I need the bar that carries one joint drive of a leg exoskeleton. Datum: the joint's axis, x down the limb, z = 0 on the bar's outer face.

On that face stand the gear case (M5 threads at x 64 and 112, y ±13; 6 mm dowels at 64 and 112, y 0) and the motor mount (M5 at 140, ±13; 4 mm dowels at 132, ±7). From x 148 the limb leans 4° inward. Counted from there, a housing needs M4 threads at 38, y 0 and at 120, ±13. The next link clamps on from inside with M6 screws at 92 and 132; its groove is 40.2 wide, with 6.5 mm corners, and its closed end comes up to 142. A cuff takes M4 at x 98 and 126.

A disc of 48 mm radius turns about the axis in the bar's layer. Loads are 86 N m across the bar and 103 N m in its plane. Sweat; 200 a year.

Everything bolts to two flat faces with one slight bend between them, so this is a plate part: 10 mm 7075-T6, laser-cut, bent, drilled in a jig and painted. The bend has an inner radius of 60 mm, six times the thickness, to spare the hard alloy.

The lower row of case screws decides the thickness. Two countersunk holes and a dowel leave 23 of 40 mm there, a modulus of about 306 mm³, so 86 N m gives about 280 MPa. The 103 N m in the bar's plane meets about 1570 mm³ and adds 65 at the edges. That makes 345 at the worst corner, under the alloy's yield of about 460. With 8 mm plate it would pass 500.

The blank is 41 mm wide. After bending, 0.5 mm is milled off each flank, so the bar fits its groove with 0.2 mm play. It starts at x 56, 8 mm clear of the turning disc, and ends 141 past the bend, just short of the groove's end. Its corners have 7 mm radius, to clear the groove's. The M5 heads are sunk into the inner face, where the cuff needs it flat.

The model, in CadQuery:

```python
"""Link bar."""

import math
import cadquery as cq


def sin(degrees):
    return math.sin(math.radians(degrees))


def cos(degrees):
    return math.cos(math.radians(degrees))


def tan(degrees):
    return math.tan(math.radians(degrees))


CLEARANCE = {3: 3.4, 4: 4.5, 5: 5.5, 6: 6.6}
COUNTERSINK = 2.24  # head of ISO 10642, in diameters
PRESS = {4: 3.98, 5: 4.98, 6: 5.98, 8: 7.97, 12: 11.97}
PLATE, PLATE_BEND = 10, 60  # thickness, inner radius of the bends
KINK, LEAN = 148, 4  # from here the link leans toward the leg
BAR_W, BAR_START, BAR_END, BAR_CORNER = 40, 56, 141, 7  # the end counts from the kink, as all sizes on the leaning part do
BAR_STOCK = 0.5  # milled off each flank after bending, so that the bar fits the slide's groove
LOCK_SCREWS = (92, 132)
SLOPE = cq.Plane(origin=(KINK, 0, 0), xDir=(cos(LEAN), 0, -sin(LEAN)), normal=(sin(LEAN), 0, cos(LEAN)))
FOOT_SCREW_Y = 13
CASE_DOWEL = 6
MOUNT_DOWEL = 4
CASE_ROWS, MOUNT_ROW = (64, 112), 140
CASE_SCREWS = [(x, side * FOOT_SCREW_Y) for x in CASE_ROWS for side in (1, -1)]
CASE_DOWELS = [(x, 0) for x in CASE_ROWS]
MOUNT_SCREWS = [(MOUNT_ROW, side * FOOT_SCREW_Y) for side in (1, -1)]
MOUNT_DOWELS = [(132, side * 7) for side in (1, -1)]  # line the motor up with the pinion
TRAY_SCREWS = [(38, 0), (120, 13), (120, -13)]
STRAP_SCREW_PITCH = 28
CUFF_AT = 112
TOP = cq.Workplane("XY")
UNDERSIDE = cq.Workplane(cq.Plane(origin=(0, 0, -PLATE), xDir=(1, 0, 0), normal=(0, 0, -1)))
LEANING_TOP = cq.Workplane(SLOPE)


def on_slope(x, z):
    point = SLOPE.toWorldCoords((x, 0, z))
    return point.x, point.z


def strap_screws(middle):
    return [(middle + side * STRAP_SCREW_PITCH / 2, 0) for side in (1, -1)]


def link_bar_blank():
    bend = (PLATE_BEND + PLATE) * tan(LEAN / 2)  # from the kink to either end of the bend
    return (
        cq.Workplane("XZ")
        .moveTo(BAR_START, 0)
        .lineTo(KINK - bend, 0)
        .tangentArcPoint(on_slope(bend, 0), relative=False)
        .lineTo(*on_slope(BAR_END, 0))
        .lineTo(*on_slope(BAR_END, -PLATE))
        .lineTo(*on_slope(bend, -PLATE))
        .tangentArcPoint((KINK - bend, -PLATE), relative=False)
        .lineTo(BAR_START, -PLATE)
        .close()
        .extrude(BAR_W / 2 + BAR_STOCK, both=True)
        .faces("<X or >X")
        .edges("not |Y")
        .fillet(BAR_CORNER)
    )


length = 2 * (KINK + BAR_END)
bar = link_bar_blank().intersect(cq.Workplane("XY").box(length, BAR_W, length))

bar = (
    bar.copyWorkplane(UNDERSIDE)
    .pushPoints(CASE_SCREWS + MOUNT_SCREWS)
    .cskHole(CLEARANCE[5], COUNTERSINK * 5, 90)
)
bar = bar.copyWorkplane(TOP).pushPoints(CASE_DOWELS).hole(PRESS[CASE_DOWEL])
bar = bar.copyWorkplane(TOP).pushPoints(MOUNT_DOWELS).hole(PRESS[MOUNT_DOWEL])
bar = bar.copyWorkplane(TOP).pushPoints(strap_screws(CUFF_AT)).hole(4)
bar = bar.copyWorkplane(LEANING_TOP).pushPoints(TRAY_SCREWS).hole(4)
bar = bar.copyWorkplane(LEANING_TOP).pushPoints([(x, 0) for x in LOCK_SCREWS]).hole(6)

result = bar
```
